- Keeps the wires that connect a servo motor's twelve coils apart until resin sets round them.
- Datum: top of the ring wall it stands on, z = 0, on the motor axis. The wall runs from radius 34.5 to 35.9 and has twelve notches about 3.2 mm wide, at 15° and then every 30°.
- Coil heads end 1.9 mm below the datum; the resin's level is at z = 8.5.
- Three phases, each of four coils 90° apart in series. First teeth at 30°, 60° and 90°. Wire ends rise 10° to each side of their tooth.
- Wires 0.9 mm over their sleeves. Four upright splices, 2.2 mm across: one per phase and one star point. A sensor, 2.8 mm across, lies along the coil at 30°, its highest point at z = 0.4; its two 1 mm leads rise there at radius 32.4.
- Housing bore: radius 37. The rotor's space ends at radius 21.2.
- 400 V inverter supply; 150 °C; 20,000 a year.

Loose jumpers of different phases would cross under a 400 V supply, so each phase gets a channel of its own, at radii 25, 28.3 and 31.6 mm. Ribs 0.9 mm wide and 1.8 mm high part them. I mould the ring in PPS-GF40, which stands 150 °C.

The floor is 1.2 mm thick and lies 1.6 mm above the datum, so 3.5 mm remains over the coils for wire ends to turn up, and 1.2 mm over the sensor. Slots in the floor pass the ends next to their teeth. Four 2.2 mm holes hold the splices upright, and a 2.8 mm hole passes the sensor's leads.

The outer rim stands on the wall below and clears the housing by 1.1 mm. Three keys, 2.8 mm wide and 3 mm deep, drop into notches at 45°, 165° and 285°, which lines the holes up with the teeth. The keys fit just as well at any of the eleven other 30° steps, so the sensor's leads must be threaded through their hole before the ring is pressed down: only in the right position do they rise straight through it. The top is at 4.6 mm, well under the resin.

The model, in CadQuery:

```python
"""Jumper carrier."""

import math
import cadquery as cq

SLOTS = 12
FORMER_WALL = (34.3, 36.1)
COIL_SPAN = (24.2, 32.4)
CARRIER_FOOT, CARRIER_T, CARRIER_RIB, CARRIER_KEY = 1.6, 1.2, (0.9, 1.8), (2.8, 3)  # rib and key: wide, high
CHANNEL_R, CHANNEL_PITCH, JUMPER_D, END_ANGLE = 25, 3.3, 0.9, 10  # a coil's wire ends rise this far to both sides of its tooth
SPLICE_D = 2.2
SENSOR_ANGLE = 30
SENSOR_HOLE = 2.8  # in the carrier, for its leads


def polar(radius, angle):
    return radius * math.cos(math.radians(angle)), radius * math.sin(math.radians(angle))


def profile(points):
    """A half section (radius, z) to revolve about z."""
    return cq.Workplane("XZ").polyline(points).close()


def sector(plane, inner, outer, angle, inset=0):
    """A ring sector about +x, with all its sides moved inwards by the inset."""
    inner, outer = inner + inset, outer - inset
    a, b = (angle / 2 - math.degrees(math.asin(inset / radius)) for radius in (inner, outer))
    return (
        plane.moveTo(*polar(inner, -a))
        .lineTo(*polar(outer, -b))
        .threePointArc((outer, 0), polar(outer, b))
        .lineTo(*polar(inner, a))
        .threePointArc((inner, 0), polar(inner, -a))
        .close()
    )


def arc_slot(plane, radius, start, end, width):
    """A round-ended slot along an arc about the origin."""
    low, high, middle = radius - width / 2, radius + width / 2, (start + end) / 2
    (x0, y0), (x1, y1) = polar(radius, start), polar(radius, end)
    (dx0, dy0), (dx1, dy1) = polar(width / 2, start - 90), polar(width / 2, end + 90)
    return (
        plane.moveTo(*polar(low, start))
        .threePointArc(polar(low, middle), polar(low, end))
        .threePointArc((x1 + dx1, y1 + dy1), polar(high, end))
        .threePointArc(polar(high, middle), polar(high, start))
        .threePointArc((x0 + dx0, y0 + dy0), polar(low, start))
        .close()
    )


SLOT_PITCH = 360 / SLOTS
SLOT_TURNS = [(k + 0.5) * SLOT_PITCH for k in range(SLOTS)]
PHASES = [((k + 1) * SLOT_PITCH, CHANNEL_R + k * CHANNEL_PITCH) for k in range(3)]  # first tooth, channel's radius
COIL_STEP = 3 * SLOT_PITCH
JUMPERS = [[(first + k * COIL_STEP + END_ANGLE, first + (k + 1) * COIL_STEP - END_ANGLE) for k in range(3)] for first, _ in PHASES]  # from, to
LAST_ENDS = [first + 3 * COIL_STEP + END_ANGLE for first, _ in PHASES]
LEAD_SPLICES, STAR_POINT = [(radius, first - END_ANGLE) for first, radius in PHASES], (PHASES[1][1], LAST_ENDS[2])
CARRIER_FLOOR, CARRIER_RIM = CARRIER_FOOT + CARRIER_T, (FORMER_WALL[0] + 0.2, FORMER_WALL[1] - 0.2)
CARRIER_KEYS = [SLOT_TURNS[k] for k in (1, 5, 9)]


def make_jumper_carrier():
    """It stands on the ring wall, keyed in its notches. Each phase has a channel of its own; holes pass the wire ends and hold the splices."""
    (inner, outer), (rib, high), (key, deep) = CARRIER_RIM, CARRIER_RIB, CARRIER_KEY
    bore, top = CHANNEL_R - (CHANNEL_PITCH + rib) / 2 - 0.3, CARRIER_FLOOR + high
    carrier = profile([(bore, CARRIER_FOOT), (inner, CARRIER_FOOT), (inner, 0), (outer, 0), (outer - 0.15, top), (inner + 0.1, top),
                       (inner, CARRIER_FLOOR), (bore, CARRIER_FLOOR)]).revolve(360, (0, 0, 0), (0, 1, 0))

    # ribs between the channels, with 1 degree of draft
    draft = high * math.tan(math.radians(1))
    for _, radius in PHASES:
        near, far = radius - (CHANNEL_PITCH + rib) / 2, radius - (CHANNEL_PITCH - rib) / 2
        ring = profile([(near, CARRIER_FLOOR), (far, CARRIER_FLOOR), (far - draft, top), (near + draft, top)])
        carrier = carrier.union(ring.revolve(360, (0, 0, 0), (0, 1, 0)))

    # keys, with 2 degrees of draft
    angle = math.degrees(key / outer)
    tooth = sector(cq.Workplane("XY"), inner, outer, angle).workplane(offset=-deep)
    tooth = sector(tooth, inner, outer, angle, deep * math.tan(math.radians(2))).loft(combine=False)
    for turn in CARRIER_KEYS:
        carrier = carrier.union(tooth.rotate((0, 0, 0), (0, 0, 1), turn))

    # holes for the wire ends, the splices and the sensor
    holes = cq.Workplane("XY", origin=(0, 0, CARRIER_FOOT))
    for (_, radius), jumpers, last in zip(PHASES, JUMPERS, (*LAST_ENDS[:2], None)):
        for angle in [a for start, end in jumpers for a in (start + 2, end - 2)] + ([last + 2] if last else []):
            holes = arc_slot(holes, radius, angle - 3, angle + 3, 2 * JUMPER_D)
    holes = (
        holes.pushPoints([polar(*at) for at in (*LEAD_SPLICES, STAR_POINT)])
        .circle(SPLICE_D / 2)
        .pushPoints([polar(COIL_SPAN[1], SENSOR_ANGLE)])
        .circle(SENSOR_HOLE / 2)
        .extrude(CARRIER_T)
    )
    return carrier.cut(holes)


result = make_jumper_carrier()
```
